- Seals the air inlet of a removable dust bin against the duct that feeds it.
- The bin slides straight toward the seal and is latched. The seal is its only stop in that direction, and it must recover each time the bin comes out.
- Duct side, where the seal is fixed: a flat rubber flange 70 × 30 mm with a central opening 54 × 14, corner radius 3.
- Bin side: a flat wall with the same opening, 2 mm from the flange when latched. The wall ends 4 mm below the opening; under it come a joint 1 mm high and the bin's door, flush with the wall.
- Suction up to 7,000 Pa; dusty air.
- 300,000 a year.

The two faces close square to each other, so the seal is only squeezed and never dragged. Soft foam suits that, and a flat ring can be die cut from the roll.

It is 3 mm thick. The latched gap is 2 mm, so the foam gives up a third of its thickness. That leaves some travel to take up tolerance in the bin and its latch while the ring still touches all round.

The opening is the duct's own 54 × 14, so no edge stands in the air stream to catch hair. The ring is 6.5 wide, which makes it 67 × 27 outside. Below the opening, 4 of that width seal on the bin's wall, and the rest reaches over the joint onto the door. The ring stays 1.5 inside the flange's edge, so it need not line up with that edge. It does have to line up with the opening, since any offset there puts foam in the air stream; a plug through both openings places it as it is stuck on. How well the foam recovers after weeks under squeeze has to be tested.

CAD program (OpenSCAD, mm):

```openscad
// Inlet gasket.

$fn = 96;

DUCT = [54, 14];
corner = 3;
border = 6.5;
thickness = 3;
eps = 0.01;

module pane(size, r, grow = 0) {
    offset(r = r + grow)
        square([size[0] - 2 * r, size[1] - 2 * r], center = true);
}

difference() {
    linear_extrude(thickness)
        pane(DUCT, corner, border);
    translate([0, 0, -eps])
        linear_extrude(thickness + 2 * eps)
            pane(DUCT, corner);
}
```
